The outer bearing of a powered knee needs a cover that also keeps it in its seat. It is a ball bearing of 32 mm outside diameter and stands 3.5 mm proud of the housing's flat outer face. The head of the knee pin, 15 mm across, turns at its centre and reaches 4.5 mm above the same face. The housing has four M4 threads on a 25 mm radius, at 45 degrees to the leg. The worm drive can push the bearing outward with 360 N. Crutches and clothing brush past, so nothing should catch. Four a year.

Turning gives both steps of the recess in one chucking. The disc is 6061-T6, 64 mm across and 6 mm thick.

The first recess, 32.05 mm across and 3.5 mm deep, takes the part of the bearing that stands proud. Its floor presses on the outer ring, so the 360 N goes through four M4 screws, 90 N each. The second, 24 mm across and 5 mm deep, clears the turning inner ring and leaves 0.5 mm over the pin's head. One millimetre of metal remains in front of it.

The screws are countersunk, so no head catches on clothing. At 64 mm the rim stands 2.4 mm outside their countersinks. The screw holes are made on the mill, and tumbling breaks all edges before the disc is anodised.

The face is closed but for its screws. Four 9 mm holes on a 12 mm radius would save 1.3 g, but they would reach from 7.5 to 16.5 mm from the centre, and so open the bearing's balls and its turning inner ring to dirt and loose threads.

The part in CadQuery (millimetres):

```python
"""Knee disc."""

import cadquery as cq

CLEAR = {2.5: 2.9, 3: 3.4, 4: 4.5, 5: 5.5, 6: 6.6}
SINK = {3: 6.9, 4: 9.2, 5: 11.4}  # for ISO 10642 heads
LEAD_IN = 0.4

KNEE_DISC = [(64, 0, 6)], [(32.05, 0, 3.5), (24, 3.5, 5)]

(d, bottom, top), = KNEE_DISC[0]
(seat_d, _, seat_top), (relief_d, _, relief_top) = KNEE_DISC[1]
relief_lead_in = (relief_top - seat_top) / 4

# The (r, z) half section, with a lead-in on every edge that stands out; a blind end keeps its corner.
half_section = [
    (0, relief_top),
    (relief_d / 2, relief_top),
    (relief_d / 2, seat_top + relief_lead_in),
    (relief_d / 2 + relief_lead_in, seat_top),
    (seat_d / 2, seat_top),
    (seat_d / 2, bottom + LEAD_IN),
    (seat_d / 2 + LEAD_IN, bottom),
    (d / 2 - LEAD_IN, bottom),
    (d / 2, bottom + LEAD_IN),
    (d / 2, top - LEAD_IN),
    (d / 2 - LEAD_IN, top),
    (0, top),
]

piece = (
    cq.Workplane("XZ")
    .polyline(half_section)
    .close()
    .revolve(360, (0, 0), (0, 1))
)

# the face stays closed over the bearing
piece = (
    piece.faces(">Z")
    .workplane(origin=(0, 0, top))
    .polarArray(25, 45, 360, 4)
    .cskHole(CLEAR[4], SINK[4], 90)
)

result = piece
```
